Design the arm that joins a toy scorpion's left claw to its trunk. Datum: the shoulder screw's axis at floor level, x outboard, y rearward, in mm. At the shoulder a 7.4 column ends at height 28, and twin ribs, 6.8 wide overall with tops at 24, reach it from the trunk. The elbow is at x 25.7, y -2.5: the claw's 7.4 column ends there at height 20, and its twin ribs, also 6.8 wide with tops at 20, run off 50 degrees forward of outboard. Columns and ribs have these widths at their feet, at height 10 at the shoulder and about 12 at the elbow, and taper 0.6 degrees a side toward their tops. Both columns take 2.3 tapping screws from below, which reach 6.6 beyond them. The claw's shell stands close in front of the elbow: its wall runs from x 26.2, y -12.7 by x 33.8, y -3.3 to x 41.1, y -2.9. The trunk's side is 9 inboard. The front leg swings past 11 behind the axis, and over the arm above height 31 from x 10 outward. A child may lift the toy by the claw's tip, at x 14, y -76, with 10 N. 100,000 a year.

10 N at the claw's tip is 0.77 N m at the shoulder, most of it twist along the arm. A lift can't turn the arm about an upright screw, but it tips it: a boss that rocks on its edge, 2.3 mm from the screw's axis, pulls the screw with some 330 N. At the shoulder the webs round the column stop the tipping, with about 70 N at each end of their 11 mm grip. At the elbow no web reaches the column, and the screw may bear nearly all of that pull. Its 4.8 mm of full thread, 2 mm in mean diameter, strips from ABS at 23 MPa in shear, or near 700 N, so it holds.

A push from the side would turn the arm on a single screw. So the arm drops over the twin ribs at both ends: windows in its walls fit the ribs at their tops and key it, while the screws hold it down.

It is an ABS shell with 1.6 mm walls, open below, so it leaves a two-plate mould with no slide. The windows are open at the lower edge too, and their sides lean 3 degrees where the mould halves shut on each other.

Over the shoulder the shell rises to a tower 43 mm high, with a long screw boss inside. Webs 1 to 1.5 mm thick tie that boss to the walls and hug the column below it. Outboard the top drops to 28 mm, and the stud over the elbow ends at 30, under the swinging leg.

The model, in CadQuery:

```python
"""Left arm. x and y start from the toy's own origin, where the shoulder screw's axis stands at (37.6, -31); z is the height above the floor."""

import math
import cadquery as cq

WALL = 1.6
THIN = 1.4
DRAFT, PIN_DRAFT = 1, 0.6  # degrees: on walls, and on ribs, bosses and bores
CORNER_R, ROOT_R = 0.7, 0.4  # in the hidden corners between walls, and at the roots of ribs and bosses
SHUT_DRAFT = 3  # degrees, where the mould's halves shut on each other
PILOT_D = 1.84
BOSS_D = 4.6
COLUMN_D = 7.4
BELLY = 10
CLAW_AT, CLAW_TURN = (72.6, -63.3), -44
CLAW_SCREWS = [(-8, 13), (16.6, -14)]
ARM_UNDER, ARM_TOP = 16, 28
ARM = [(40, -41), (50, -41), (54, -39), (60, -40), (64.8, -41.8), (71.3, -34), (75, -33.4), (73, -26.5), (56, -26.5), (50, -25), (40, -25)]
SHOULDER = [(29, -41.5), (42, -42.5), (47, -39), (47, -24), (43, -20.5), (29, -20.5)]
TOWER = [(31.5, -37), (35, -40), (41, -40), (44, -36), (44, -26), (41, -22.5), (31.5, -22.5)]
SHOULDER_TOP, TOWER_TOP = 30, 43
ELBOW, ELBOW_SEAT = (63.3, -33.5), 20
ARM_ROOT, ROOT_SEAT, KEY_TOP, KEY_HALF = (37.6, -31), 28, 24, 3.4  # twin ribs key and carry each arm and each claw


def slope(degrees):
    return math.tan(math.radians(degrees))


def oblong(x0, x1, y0, y1):
    return [(x0, y0), (x1, y0), (x1, y1), (x0, y1)]


def level(outline, z):
    return [(x, y, z) for x, y in outline]


def grown(outline, by):
    """A polygon with each side moved outward."""
    points = [cq.Vector(x, y, 0) for x, y in outline]
    sides = list(zip(points, points[1:] + points[:1]))
    sense = math.copysign(1, sum(a.cross(b).z for a, b in sides))
    normals = [(b - a).normalized().cross(cq.Vector(0, 0, sense)) for a, b in sides]
    moved = [p + (m + n) * (by / (1 + m.dot(n))) for p, m, n in zip(points, normals[-1:] + normals, normals)]
    return [(p.x, p.y) for p in moved]


def faceted(*rings):
    """A solid with flat facets between polygons whose sides are parallel."""
    outlines = [rings[0], rings[-1]]
    for low, high in zip(rings, rings[1:]):
        outlines += zip(low, low[1:] + low[:1], high[1:] + high[:1], high)
    faces = [cq.Face.makeFromWires(cq.Wire.makePolygon(list(outline), close=True)) for outline in outlines]
    return cq.Workplane(obj=cq.Solid.makeSolid(cq.Shell.makeShell(faces)))


def prism(outline, z0, z1, draft=DRAFT):
    """A drafted extrusion: the outline lies at z0, and narrows toward z1."""
    return faceted(level(outline, z0), level(grown(outline, -abs(z1 - z0) * slope(draft)), z1))


def turned(profile, at=(0, 0)):
    """A profile of (radius, z) revolved about an upright axis."""
    return cq.Workplane("XZ").polyline(profile).close().revolve(360, (0, 0, 0), (0, 1, 0)).translate((at[0], at[1], 0))


def post(d, z0, z1, at=(0, 0), draft=PIN_DRAFT):
    """A drafted boss or core pin: d across at z0, and narrower toward z1."""
    return turned([(0, z0), (d / 2, z0), (d / 2 - abs(z1 - z0) * slope(draft), z1), (0, z1)], at)


def boss(at, mouth, root, d=BOSS_D):
    """A screw boss, d across at its mouth."""
    return post(d, mouth, root, at, -PIN_DRAFT)


def pilot(at, mouth, end, lead=0.3):
    """A screw's hole, with a lead-in at its mouth."""
    r = PILOT_D / 2
    return turned([(0, mouth), (r + lead, mouth), (r, mouth + lead), (r - (end - mouth) * slope(PIN_DRAFT), end), (0, end)], at)


def corners(part, longer, z_span, x_span=(0, 80)):
    """The edges at which two faces meet at 60 degrees or more in a proud corner, with their midpoints in these spans."""
    body = part.val()

    def is_corner(edge):
        middle = edge.positionAt(0.5)
        if edge.Length() <= longer or not (z_span[0] <= middle.z <= z_span[1] and x_span[0] <= middle.x <= x_span[1]):
            return False
        faces = edge.ancestors(body, "Face").Faces()
        if len(faces) != 2:
            return False
        a, b = [face.normalAt(middle) for face in faces]
        # a step out along one normal and in along the other leaves the body only at a proud corner
        return a.getAngle(b) > math.radians(60) and not body.isInside(middle + (a - b) * 0.01)

    return part.edges().filter(is_corner)


def at_wrist(tool):
    """Places a tool at the elbow, with x toward the claw's nearer screw."""
    claw_place = cq.Location((CLAW_AT[0], CLAW_AT[1], 0), (0, 0, 1), CLAW_TURN)
    screw = (claw_place * cq.Location((CLAW_SCREWS[0][0], CLAW_SCREWS[0][1], 0))).toTuple()[0]
    return tool.rotate((0, 0, 0), (0, 0, 1), bearing_to(ELBOW, screw)).translate((ELBOW[0], ELBOW[1], 0))


def bearing_to(a, b):
    return math.degrees(math.atan2(b[1] - a[1], b[0] - a[0]))


def key_notch(x0, x1, foot, top):
    """The window for twin ribs. It fits them at their top, and its edges lean for the mould's shut-off."""
    return prism(oblong(x0, x1, -KEY_HALF, KEY_HALF), top + 0.1, foot - 1, -SHUT_DRAFT)


def arm_bodies(inset=0.0):
    def bevelled(outline, top, edge):
        return faceted(level(grown(outline, -inset), ARM_UNDER - bool(inset)), level(grown(outline, -inset - (top - ARM_UNDER) * slope(1.2)), top - edge - inset / 2),
                       level(grown(outline, -inset * 0.7 - 0.5 - edge * 0.6), top - inset))
    return bevelled(ARM, ARM_TOP, 1.5).union(bevelled(SHOULDER, SHOULDER_TOP, 2)).union(bevelled(TOWER, TOWER_TOP, 3))


def make_room():
    """The hollow inside the arm, around its bosses and webs."""
    room = arm_bodies(WALL)
    room = corners(room, 5, (ARM_UNDER, TOWER_TOP)).fillet(CORNER_R)
    room = room.cut(boss(ARM_ROOT, ROOT_SEAT, TOWER_TOP)).cut(boss(ELBOW, ELBOW_SEAT, ARM_TOP))
    column = post(COLUMN_D + 0.15, BELLY, ROOT_SEAT, ARM_ROOT)
    for plan in (oblong(-0.5, 0.5, -12, 12), oblong(0, 9, -0.5, 0.5)):
        web = prism(plan, ARM_UNDER + 1, TOWER_TOP, -PIN_DRAFT).translate((ARM_ROOT[0], ARM_ROOT[1], 0))
        room = room.cut(web.cut(column))  # hug the chassis's column
    for plan in (oblong(-THIN / 2, THIN / 2, -13, 13), oblong(-12, 9, -THIN / 2, THIN / 2)):
        room = room.cut(at_wrist(prism(plan, ELBOW_SEAT + 0.1, ARM_TOP, -PIN_DRAFT)))
    for longer, span in ((2, (0, 50)), (4, (50, 80))):  # the shoulder's webs, and the elbow's
        room = corners(room, longer, (ELBOW_SEAT + 0.5, TOWER_TOP), span).fillet(ROOT_R)
    return room


def make_arm_left():
    arm = arm_bodies()
    arm = arm.union(turned([(0, ARM_TOP - 1), (4.4, ARM_TOP - 1), (4.2, ARM_TOP + 0.7), (2.8, ARM_TOP + 0.7), (2.4, ARM_TOP + 2), (0, ARM_TOP + 2)], ELBOW))  # elbow stud
    for y in (-33.6, -28):  # rings on the shoulder
        arm = arm.union(turned([(1, TOWER_TOP - 1), (2.1, TOWER_TOP - 1), (1.9, TOWER_TOP + 0.7), (1.1, TOWER_TOP + 0.7)], (39, y)))
    arm = arm.union(prism(grown(oblong(48.4, 56, -36.6, -29), 0.2), ARM_TOP - 0.2, ARM_TOP + 0.7, 45))  # bevelled pad
    return (
        arm.cut(make_room())
        .cut(key_notch(28, 32, ARM_UNDER, KEY_TOP).translate((0, ARM_ROOT[1], 0)))
        .cut(at_wrist(key_notch(3.6, 8.6, ARM_UNDER, ELBOW_SEAT)))
        .cut(pilot(ARM_ROOT, ROOT_SEAT, TOWER_TOP - WALL))
        .cut(pilot(ELBOW, ELBOW_SEAT, ARM_TOP - 0.6))
    )


result = make_arm_left()
```
